Design the upper half of a small camera's case, 50,000 a year, which clips by hand under a quadcopter's belly and goes on one way round only. From the centre of the case's joint, the belly lies 10.5 mm up and is 0.75 mm thick, with slots of 4.4 x 1.9 mm at y ±13.6 and 2.7 mm holes at x 2, y ±5.5, and a 15 x 20 mm foam pad between case and belly pushes with 3 to 4 N when squeezed to 1.3 mm. The lower half is 22 x 38 mm; the circuit board's top is at z -0.9, with 1.7 mm screws coming up to z 3.3 at (4, -3) and (-4, 7), a 6 mm lens barrel leaves at the front, a memory card 11 mm wide at the rear and a thin lead at the left, y 2, and the 7 g camera gives off 1.5 W.

Foam pressure plus ten times the camera's weight makes under 5 N, so two moulded hooks are enough. ABS is springy and stiff for its 1 mm walls. The hooks are 4 mm wide, stand at y ±14 and have 0.6 mm barbs, which catch about 0.55 mm wide on top of the belly's floor. A 0.1 mm ramp under each catch is meant to let a firm pull free them, which is still to be tested. Windows in the roof let the mould form the barbs without slides.

The roof is 5 mm above the joint, so a hollow riser of 17 x 22 mm carries the pad up to 9.2 mm. Two 2.6 mm pegs on it enter the belly's holes and take side loads. As they sit 2 mm off centre, the camera fits one way only.

Two bosses reach down to the board, which the screws clamp. Notches in the rim pass lens, card and lead, and others along both sides let the heat out.

CAD program (CadQuery, mm):

```python
"""Camera top."""

import math
import cadquery as cq

WALL = 0.75  # the belly's thickness, on which the hooks catch
THICK = 1.0  # small ABS mouldings
DRAFT = 0.6
BAY_DEPTH = 21
VENT_W = 1.3
SCREW_D = 1.7
BOSS_D = 3.4
PILOT_D = 0.8 * SCREW_D  # at its mouth
CAMERA = (22, 38, 10)
CAMERA_Z = -31.5
RISER, HOOK_Y, HOOK_W, HOOK_BARB, HOOK_RAMP = (17, 22), 14, 4, 0.6, 0.1
CAMERA_GAP = 1.3
CAMERA_PEGS, CAMERA_PEG_D = ((2, 5.5), (2, -5.5)), 2.6  # off centre, so that it goes on one way only
CAMERA_VENTS = (7, 3.2, 2.2)  # count in the right side, pitch, and height from the seam; the left side has four, as three make way for the lead
CARD = (11, 15, 1)
CARD_PLAY = 0.3
CAMERA_SCREWS, CAMERA_BOARD_Z, CAMERA_LEAD_Y, BARREL_D = ((4, -3), (-4, 7)), -1.7, 2, 6


def pin(d, tip, root, x=0, y=0):
    """A drafted boss or cored hole along z, d across at its tip."""
    long = abs(tip - root)
    grow = long * math.tan(math.radians(DRAFT))
    return cq.Workplane(obj=cq.Solid.makeCone(d / 2 + grow, d / 2, long, cq.Vector(x, y, root), cq.Vector(0, 0, tip - root)))


def pilot(end, mouth, x=0, y=0):
    """A cored hole for a tapping screw, narrowing from its mouth."""
    return pin(PILOT_D - 2 * abs(end - mouth) * math.tan(math.radians(DRAFT)), end, mouth, x, y)


def rib(long, wide, tip, root, x=0, y=0, corner=0, draft=DRAFT):
    """A drafted rib or pocket along z, long in x and wide in y at its tip."""
    grow = abs(tip - root) * math.tan(math.radians(draft))
    outline = cq.Sketch().rect(long + 2 * grow, wide + 2 * grow)
    if corner:
        outline = outline.vertices().fillet(corner + grow).reset()
    plane = cq.Plane(origin=(x, y, root), xDir=(1, 0, 0), normal=(0, 0, tip - root))
    return cq.Workplane(plane).placeSketch(outline).extrude(abs(tip - root), taper=draft)


def camera_room(way, wall):
    """The case above (1) or below (-1) its seam, set in by wall."""
    wide, long, high = CAMERA
    room = rib(wide - 0.4 - 2 * wall, long - 0.4 - 2 * wall, way * (high / 2 - wall), -way * wall, corner=3.2 - wall, draft=2)
    return room.faces(">Z" if way > 0 else "<Z").edges().fillet(2.4 - wall)


def camera_notches():
    """In the seam: for the lens, the lead, which the two halves pinch, the memory card, and a row of vents in each side."""
    (wide, long, _), (count, pitch, high) = CAMERA, CAMERA_VENTS
    barrel = cq.Workplane(obj=cq.Solid.makeCylinder(BARREL_D / 2 + 0.1, 4, cq.Vector(0, long / 2 - 2, 0), cq.Vector(0, 1, 0)))
    slot = CARD[2] / 2 + CARD_PLAY
    notches = [barrel, rib(4, 3.4, 0.27, -0.27, -wide / 2, CAMERA_LEAD_Y), rib(CARD[0] + 2 * CARD_PLAY, 4, slot, -slot, 0, -long / 2)]
    places = [(side * wide / 2, CAMERA_LEAD_Y + (k - count // 2) * pitch) for side in (1, -1) for k in range(count) if side > 0 or abs(k - count // 2) > 1]
    return notches + [rib(4, VENT_W, way * high, 0, *at, draft=2) for at in places for way in (1, -1)]


def camera_half(way):
    half = camera_room(way, 0).cut(camera_room(way, THICK))
    for notch in camera_notches():
        half = half.cut(notch)
    return half


def hook_windows():
    return [rib(HOOK_W + 0.8, 1.3, CAMERA[2] / 2 + 0.5, 2, 0, way * (HOOK_Y + 1.05)) for way in (1, -1)]


roof, belly = CAMERA[2] / 2, -BAY_DEPTH - CAMERA_Z
seat = belly - CAMERA_GAP
peg = pin(CAMERA_PEG_D, belly + 2.4, seat - 0.2).faces(">Z").edges().chamfer(0.5)

# the pad holds its ramped catch down on the belly's floor, and a firm pull is meant to free it
y, catch = HOOK_Y + THICK / 2, belly + WALL
hook = (
    cq.Workplane("YZ")
    .polyline([
        (y - 1, roof - 0.5),
        (y, roof - 0.5),
        (y + 0.03, catch),
        (y + HOOK_BARB, catch + HOOK_RAMP),
        (y + HOOK_BARB, catch + 0.5),
        (y - 0.2, catch + 1.8),
        (y - THICK + 0.05, catch + 1.8),
    ])
    .close()
    .extrude(HOOK_W, both=True)
    .intersect(rib(HOOK_W - 0.1, 50, 14, 3))
)

# the arch over the card slot
arch = (
    cq.Workplane("XZ", origin=(0, 0.7 - CAMERA[1] / 2, 0))
    .center(0, -3.6)
    .circle(7.4)
    .circle(6.5)
    .extrude(1.3)
    .cut(cq.Workplane("XY").box(20, 20, 20).translate((0, -CAMERA[1] / 2, CARD[2] / 2 + CARD_PLAY - 9.9)))
)

top = (
    camera_half(1)
    .union(rib(*RISER, seat, roof - 0.4, corner=2, draft=2))
    .cut(rib(RISER[0] - 2 * THICK, RISER[1] - 2 * THICK, seat - THICK, roof - 1.5, corner=1.2, draft=2))
)
for at in CAMERA_SCREWS:
    top = top.union(pin(BOSS_D, CAMERA_BOARD_Z + 0.8, seat - 0.5, *at))
for at in CAMERA_SCREWS:
    top = top.cut(pilot(seat - 2.5, CAMERA_BOARD_Z + 0.2, *at))
for at in CAMERA_PEGS:
    top = top.union(peg.translate((*at, 0)))
for window in hook_windows():
    top = top.cut(window)
top = top.union(hook).union(hook.rotate((0, 0, 0), (0, 0, 1), 180)).union(arch)

result = top
```
